Rod antennas for a rover's radio stand beside its front box, each on a bevelled corner of the sheet wall. This part carries one. Datum: the antenna's foot, on its axis.

- Antenna: 80 g, 292 tall, M16 × 1 foot with 10 mm of thread; a 2.8 cable leaves below
- Wall: 1.5 sheet, upright, flat for 48 mm across, its rim 27 above the datum; the axis is to stand 25 to 35 from it
- Cable hole in the wall: 12, at 32 below the datum; its grommet stands out 1.5 and is 15 across
- Fixed by 3.5 × 13 tapping screws from inside the box
- Knock: 20 N at the antenna's tip
- Sand must not get in by the cable's way
- Four a year

A knock of 20 N at the tip tries to lever the mount off the wall, so height matters more than width. The body is 61 mm high and 40 wide, and the axis is 30 mm from the wall. The upper pair of screws lies 51 mm above the lower edge and takes 20 × (292 + 61) / 51 = 138 N, or 69 N each. Four holes of 2.8 mm, 14 deep on a 26 × 44 pattern, take the screws.

I sinter it in PA12, as its two bores meet inside and only four are needed a year. The antenna screws into a brass insert, 12 mm long in a 20.2 pocket, since it is taken off for transport.

Below, a 16 mm bore goes down to 40 mm under the top and meets a 14 mm bore from the back, so the cable turns into the box without showing. A recess 16 wide and 2 deep clears the grommet, and the back lies flat on the wall. Dry, that joint would let fine sand through to the cable hole, so the back is bedded in sealant all round the recess. The insert is 20 mm across, 0.2 less than its pocket, and is bonded in, which holds it and closes that gap too.

The part in CadQuery (millimetres):

```python
"""Antenna mount."""

import cadquery as cq

MOUNT_W = 40
MOUNT_H = 61
MOUNT_REACH = 30
MOUNT_SCREWS = (26, 44)
MOUNT_WAY = 32
MOUNT_INSERT = (16, 20, 12)


def make_antenna_mount():
    """Its origin is the foot of the antenna; its back lies toward +y."""
    r = MOUNT_W / 2
    body = (
        cq.Workplane("XY")
        .moveTo(-r, 0)
        .threePointArc((0, -r), (r, 0))
        .lineTo(r, MOUNT_REACH)
        .lineTo(-r, MOUNT_REACH)
        .close()
        .extrude(-MOUNT_H)
        .faces("<Z")
        .edges("not >Y")
        .chamfer(4)
    )
    back = cq.Workplane("ZX", origin=(0, MOUNT_REACH, -MOUNT_WAY))
    return (
        body.copyWorkplane(cq.Workplane("XY"))
        .pushPoints([(0, 0)])
        .cboreHole(MOUNT_INSERT[0], MOUNT_INSERT[1] + 0.2, MOUNT_INSERT[2], depth=MOUNT_WAY + 8)
        .copyWorkplane(back)
        .pushPoints([(0, 0)])
        .cboreHole(14, 16, 2, depth=MOUNT_REACH)
        .copyWorkplane(back)
        .rarray(MOUNT_SCREWS[1], MOUNT_SCREWS[0], 2, 2)
        .hole(2.8, 14)
    )


result = make_antenna_mount()
```
